A drone's camera frame hangs on four small dampers. The piece wanted joins frame and dampers.

Datum: floor z = 0, centre line y = 0, x toward the tail.

- Camera frame: a flat plate with its rear face at x = 1, its top bar from z = 108 to 118, and screw holes at y = −44, 0 and 44, z = 113.
- Damper eyes, 3 mm thick, turning on 3 mm shoulder screws along x with 0.1 mm of play each side. The front pair is at y = ±41, z = 123.4, between x = −2.2 and 1. The rear pair is at y = ±10, z = 121, between x = 57.8 and 61.
- A steadying strut, 2 mm thick, has its eye at y = 25, z = 123.4, from x = 1 to 3.
- A video transmitter, 20 × 14 mm, is taped on top at x = 38.
- Load: 61 N downward at x = 17 in a hard landing.
- Outdoors. It hangs on soft springs, so keep it light.
- 200 a year.

Five pivots at three depths, tied to one flat plate, suggest a T: a bar behind the plate and a spine back to the rear dampers. Printed in PA12 it is one piece, with no tool to pay for.

The bar is 95 mm wide and 8 mm deep. Two pockets in its front face save mass, and the plate closes them into a box.

The spine is an 8 × 8 mm channel with 1.5 mm walls, open below. Of the 61 N the rear dampers take 61 × 17.6/60 = 18 N. Over the 48 mm to the start of the channel that bends it with 0.87 N m, or about 22 MPa, roughly half of what the nylon bears. Its flat top takes the transmitter.

Each pivot has a lug with a hole for a threaded insert, sunk so that the screw's shoulder seats on metal. The gap under its head then stays at 3.2 mm for a damper eye and 2.2 mm for the strut, however hard the screw is tightened.

The part in build123d (millimetres):

```python
"""Mount carrier. The T behind the camera frame (the yoke), by which the frame hangs on its dampers."""

from math import cos, radians, sin
from build123d import *

ARM_Z = 165
M3_CLEAR = 3.4
M2_PILOT = 1.8
INSERT_D, INSERT_L = 3, 4
PIN_L = 4
PLATE_T = 1.5
POST_L = 20
PLATE_Z = ARM_Z - POST_L / 2 - PLATE_T  # underside of the drone's own frame, above the dampers
BOW_XS = (-13, 47)
LEG_T = 2.5
LEG_CLAMP_T = 4
LEG_CLAMP_BACK = 10.8
LUG_D = 7
YOKE_T = 2
YOKE_HALF = 61
YOKE_TOP = 118
YOKE_BAR = 10
YOKE_LEG = 7
YOKE_SCREW_Y = 44
TILT_Z = 77
BLOCK_SCREWS = 6
DAMPER_L = 26
EYE_T = 3
DAMPER_SPLAY = 25
EYE_PLAY = 0.1
HANG_Z, FRONT_HANG_Y, REAR_HANG_Y = PLATE_Z - LEG_T - LEG_CLAMP_T, 30, 10
FRONT_LUG = (FRONT_HANG_Y + DAMPER_L * sin(radians(DAMPER_SPLAY)), HANG_Z - DAMPER_L * cos(radians(DAMPER_SPLAY)))
REAR_LUG = (REAR_HANG_Y, HANG_Z - DAMPER_L)
LUG_XS = [x + LEG_CLAMP_BACK for x in BOW_XS]  # the faces behind which the dampers' eyes lie
EYE_ROOM = EYE_T + 2 * EYE_PLAY
STRUT_ROOM = YOKE_T + 2 * EYE_PLAY
STRUT_X = LUG_XS[0] + EYE_ROOM
STRUT_Y = 25
CARRIER_T, SPINE_W, SPINE_Z, SPINE_TOP, SPINE_WALL = 8, 8, 114, 122, 1.5
CARRIER_POCKET_Y, CARRIER_POCKET_L = 21, 30  # closed by the yoke
DOWN = (Align.CENTER, Align.CENTER, Align.MAX)


def half_section(points):
    """A turned piece's half section through (radius, z) points."""
    return Plane.XZ * Face(Wire.make_polygon(points))


def pin_hole(room, shoulder=PIN_L):
    """For an insert and the end of a shoulder screw that leaves so much room between its head and the face at z = 0."""
    sunk, floor = room - shoulder, room - shoulder - INSERT_L - 0.8
    return Solid.revolve(half_section([(0, 0), (M3_CLEAR / 2, 0), (M3_CLEAR / 2, sunk), (INSERT_D / 2, sunk), (INSERT_D / 2, floor), (0, floor)]), 360, Axis.Z)


YOKE_HOLES = [(y, YOKE_TOP - YOKE_BAR / 2) for y in (-YOKE_SCREW_Y, 0, YOKE_SCREW_Y)]
YOKE_HOLES += [(s * (YOKE_HALF - YOKE_LEG / 2), TILT_Z + k * BLOCK_SCREWS / 2) for s in (-1, 1) for k in (-1, 1)]

face, rear, behind_strut = YOKE_T / 2, LUG_XS[1], STRUT_X + YOKE_T + EYE_PLAY
lugs = [(s * FRONT_LUG[0], FRONT_LUG[1]) for s in (-1, 1)]
strut = (STRUT_Y, FRONT_LUG[1])
with BuildPart() as piece:
    with BuildSketch(Plane.YZ.offset(face)):
        with Locations((0, YOKE_TOP - YOKE_BAR / 2 + 0.5)):
            RectangleRounded(2 * YOKE_SCREW_Y + LUG_D, YOKE_BAR - 2, 2)
        for y, z in lugs:
            SlotCenterPoint((y, z - 3), (y, z), LUG_D - 1)
        with Locations((0, SPINE_TOP)):
            Rectangle(SPINE_W, LUG_D, align=(Align.CENTER, Align.MAX))
    extrude(amount=CARRIER_T)
    with BuildSketch(Plane.YZ.offset(face)):
        with Locations([(s * CARRIER_POCKET_Y, YOKE_TOP - YOKE_BAR / 2 + 0.5) for s in (-1, 1)]):
            RectangleRounded(CARRIER_POCKET_L, YOKE_BAR - 2 - 2 * SPINE_WALL, 1)
    extrude(amount=CARRIER_T - SPINE_WALL, mode=Mode.SUBTRACT)
    with BuildSketch(Plane.YZ.offset(behind_strut)):
        SlotCenterPoint((STRUT_Y, strut[1] - 3), strut, LUG_D - 1)
    extrude(amount=CARRIER_T)
    with Locations((face, 0, SPINE_Z)):
        Box(rear - face - 1, SPINE_W, SPINE_TOP - SPINE_Z, align=(Align.MIN, Align.CENTER, Align.MIN))
    with Locations(((face + rear) / 2, 0, SPINE_TOP - SPINE_WALL)):
        Box(rear - face - 2 * CARRIER_T - 4, SPINE_W - 2 * SPINE_WALL, SPINE_TOP - SPINE_Z, align=DOWN, mode=Mode.SUBTRACT)
    with BuildSketch(Plane.YZ.offset(rear)):
        with Locations((0, REAR_LUG[1])):
            SlotCenterToCenter(2 * REAR_LUG[0], LUG_D - 1)
    extrude(amount=-CARRIER_T)
    with BuildSketch(Plane.YZ.offset(-face)):
        with Locations(YOKE_HOLES[:3]):
            Circle(M2_PILOT / 2)
    extrude(amount=2 * YOKE_T + CARRIER_T, mode=Mode.SUBTRACT)
    with Locations([Pos(face, y, z) * Rot(0, -90, 0) for y, z in lugs]):
        add(pin_hole(EYE_ROOM), mode=Mode.SUBTRACT)
    with Locations(Pos(behind_strut, *strut) * Rot(0, -90, 0)):
        add(pin_hole(STRUT_ROOM), mode=Mode.SUBTRACT)
    with Locations(Plane.YZ.offset(rear)), Locations([(s * REAR_LUG[0], REAR_LUG[1]) for s in (-1, 1)]):
        add(pin_hole(EYE_ROOM), mode=Mode.SUBTRACT)

result = piece.part
```
